Keep water and dust off an encoder that stands in the middle of a fan's air stream, and disturb the air as little as you can.

Datum is the rim of the encoder's chamber. The chamber is 60 mm across. The encoder, 36 mm in diameter, stands 10 mm out of it. The rim is a flat face 96 mm across, with an O-ring of 2 mm cord centred on 70 mm diameter and four M4 threads on an 84 mm circle. The fan's hub begins 41 mm from the rim. Air comes from the fan and must spread outward past the cover. Protection is IP65, and the cover must come off for service. We build 600 a year.

The shape that turns air outward is a blunt cone, and a round shell of thin sheet is cheapest spun over a mandrel at 600 a year. Pressing would need a die set. I use 5052-H32, 1.5 mm thick, which forms well and doesn't rust.

The cone starts at 58 mm diameter and its sides lean in by 30°. Inside it is 24 mm high. At the encoder's end, 10 mm up, it is still 46 mm across, so 5 mm remains all round. Outside it ends 25.5 mm from the rim, leaving about 15 mm to the fan.

The flat flange is 94 mm across, inside the rim's edge. It covers the O-ring and has four 4.5 mm holes for the M4 screws, drilled in a jig after spinning. Rounded bends keep the sheet from cracking and the air attached.

The part in CadQuery (millimetres):

```python
"""Encoder cover."""

import math
import cadquery as cq

CLEARANCE = {3: 3.4, 4: 4.5, 5: 5.5, 6: 6.6, 8: 9}
COVER_T, COVER_D, COVER_MOUTH_R, COVER_H, COVER_SLOPE, COVER_BEND = 1.5, 96, 29, 24, 30, 3
COVER_PCD = 84


def rounded(points):
    """A flat shape through points; a third number rounds that corner."""
    corners = [p[:2] for p in points]
    shape = cq.Sketch().polygon(corners + corners[:1])
    for p in points:
        if len(p) == 3:
            corner = cq.selectors.NearestToPointSelector((p[0], p[1], 0))
            shape = shape.vertices(corner).fillet(p[2]).reset()
    return shape


def ring(points):
    """A body of revolution about Z through (radius, z) points."""
    return cq.Workplane("XZ").placeSketch(rounded(points)).revolve(360, (0, 0, 0), (0, 1, 0))


def cover_line(out):
    """The encoder cover's section, at a distance outside its inner face."""
    half = math.tan(math.radians((90 - COVER_SLOPE) / 2))
    top_r = COVER_MOUTH_R - COVER_H * math.tan(math.radians(COVER_SLOPE))
    return [
        (0, COVER_H + out),
        (top_r + out * half, COVER_H + out, COVER_BEND + out),
        (COVER_MOUTH_R + out * half, out, COVER_BEND + COVER_T - out),
        (COVER_D / 2 - 1, out),
    ]


cover_holes = (
    cq.Workplane("XY")
    .polarArray(COVER_PCD / 2, 45, 360, 4)
    .circle(CLEARANCE[4] / 2)
    .extrude(COVER_T)
)

cover = ring(cover_line(0) + cover_line(COVER_T)[::-1]).cut(cover_holes)

result = cover
```
